- The plate by which a robot's base stands on its riser.
- Origin: middle of the joint; x runs along the robot's beam.
- Underneath: a faced steel plate, 346 x 195 mm, with M16 threads at x ±144, y ±50.
- On top: two upright 12 mm steel cheeks with outer faces at y ±88, from x −173 to 173, and two 12 mm cross webs between them, centred at x −100 and 93.
- Screws go in from above with a long key; heads are 24 mm across.
- Moments at the joint: about 3.2 kN m along x and 1.3 kN m along y.
- The joint must stay flat and parallel to the beam's seat above.
- Quantity: 300 a year, indoors.

Four screws carry both moments. The worst one sees 3,200 / (4 × 0.144) + 1,300 / (4 × 0.05) = 12 kN, well within an M16 of class 8.8.

The plate is 346 x 195 x 12 mm, matching the face below. It is laser-cut from S235, since it is welded to steel cheeks and webs. The cheeks leave 9.5 mm of plate outside them for the outer seams.

The four 17.5 mm holes lie outside the cross webs but between the cheeks. A screw head there clears the cheek by 14 mm and the nearer web by 26 mm, so a straight key reaches it from above.

Welding draws the plate hollow. Its underside is therefore faced afterwards and left unpainted, because paint in the joint would creep and loosen the screws.

CAD program (FreeCAD, mm):

```python
"""Base foot."""

import FreeCAD as App
import Part
from FreeCAD import Vector

BOTH = (-1, 1)
M16_CLEAR = 17.5
PLATE_W = 195
FLANGE_L = 346
WEB_T = 12
BASE_BOLTS = [(144 * a, 50 * b) for a in BOTH for b in BOTH]  # outside the webs, where a key reaches them

foot = Part.makeBox(FLANGE_L, PLATE_W, WEB_T, Vector(-FLANGE_L / 2, -PLATE_W / 2, 0))
foot = foot.makeFillet(5, [e for e in foot.Edges if e.BoundBox.ZLength > WEB_T / 2])
foot = foot.cut([Part.makeCylinder(M16_CLEAR / 2, WEB_T, Vector(x, y, 0)) for x, y in BASE_BOLTS])

result = foot
Part.show(result)
```
